A folding corner rack has two ladder frames, 25 mm thick, and this post joins them at the corner; 600 are needed a year. Taking the corner where the frames' inner faces meet as datum, the left frame's upright runs 12.5 mm past it and is fixed to the post for good, while the right frame (3 kg) stands in line with the post and swings 90° on three butt hinges centred 55, 710 and 1,365 mm above the floor. The hinges are 65 mm long and 5 mm thick when shut, half of that on each side, with their pins 0.2 mm behind the right frame's inner face and 3 x 20 mm screws at the middle and 24 mm either side; closed, the frames must leave room for 16 mm shelves, and the post runs from 5 mm above the floor to 1,480 mm.

The space between the closed frames is set by how far the post stands in front of the left frame. I make that 18 mm; less the 0.2 mm pin offset, this leaves 17.8 mm for the 16 mm shelves.

The post is acacia, 43 x 25 mm, sawn from planed stock, routed, drilled and lacquered. A 25 x 12.5 mm rebate takes the rear edge of the left upright, so long grain is glued to long grain on two faces over the full height.

Three recesses, 2.5 mm deep and 65.5 mm long, take half of each shut hinge. The post's front edge then meets the right frame's wood and stops it at 90°.

The hinge screws sit 17 mm from the pin, which calls for a 22 mm leaf. There they run on into the 12.5 mm lip behind the rebate. Nearer the pin they would cross the glue joint into the upright.

The model, in FreeCAD:

```python
"""Corner post. Glued to the left upright, it stands in line with the right frame.

The origin is on the floor, midway through the post's thickness, and x runs toward the right frame.
The corner where the frames' inner faces meet is at x = 0, y = -12.5.
"""

import FreeCAD as App
import Part
from FreeCAD import Vector

HEIGHT = 1480
THICK = 25
POST_REACH = 18  # of the corner post before the left frame: the room in which the folded shelves lie
EASE = 1  # long edges of the planed stock
REBATE = THICK / 2  # houses the left upright in the corner post
HINGE_LENGTH, WIDE_LEAF = 65, 22
HINGE_HOLES, HINGE_HOLE_EDGE = (-24, 0, 24), 5
KNUCKLE = 5
HINGE_PILOT = 2.1
HINGE_PILOT_DEPTH = 19.5
CORNER_HINGES, CORNER_HINGE_FIRST, CORNER_HINGE_PITCH = 3, 55, 655
CORNER_PIN_INSET = 0.2  # behind the right frame's inner face
RECESS_LENGTH = HINGE_LENGTH + 0.5
PAD_HEIGHT = 5
CORNER_HINGE_Z = [CORNER_HINGE_FIRST + k * CORNER_HINGE_PITCH for k in range(CORNER_HINGES)]


def leaf_holes():
    """Where the screws of the post's hinge leaves enter the wood."""
    y = CORNER_PIN_INSET - THICK / 2 + WIDE_LEAF - HINGE_HOLE_EDGE
    return [Vector(POST_REACH - KNUCKLE / 2, y, z + x) for z in CORNER_HINGE_Z for x in HINGE_HOLES]


def hinge_recesses():
    """The corner hinges are let in by half on each side, so that wood meets wood when the frames stand square."""
    return [
        Part.makeBox(
            KNUCKLE, 2 * THICK, RECESS_LENGTH,
            Vector(POST_REACH - KNUCKLE / 2, -THICK, z - RECESS_LENGTH / 2),
        )
        for z in CORNER_HINGE_Z
    ]


def planed_post(rear, front):
    """Upright stock between two places along a frame."""
    stock = Part.makeBox(front - rear, THICK, HEIGHT - PAD_HEIGHT, Vector(rear, -THICK / 2, PAD_HEIGHT))
    long_edges = [e for e in stock.Edges if abs(e.tangentAt(e.FirstParameter).z) > 0.9]
    return stock.makeFillet(EASE, long_edges)


rebate = Part.makeBox(THICK, REBATE, HEIGHT, Vector(-THICK, -THICK / 2, 0))

post = planed_post(-THICK, POST_REACH).cut(rebate).cut(hinge_recesses())
post = post.cut([
    Part.makeCylinder(HINGE_PILOT / 2, HINGE_PILOT_DEPTH, place, Vector(-1, 0, 0))
    for place in leaf_holes()
])

result = post
Part.show(result)
```
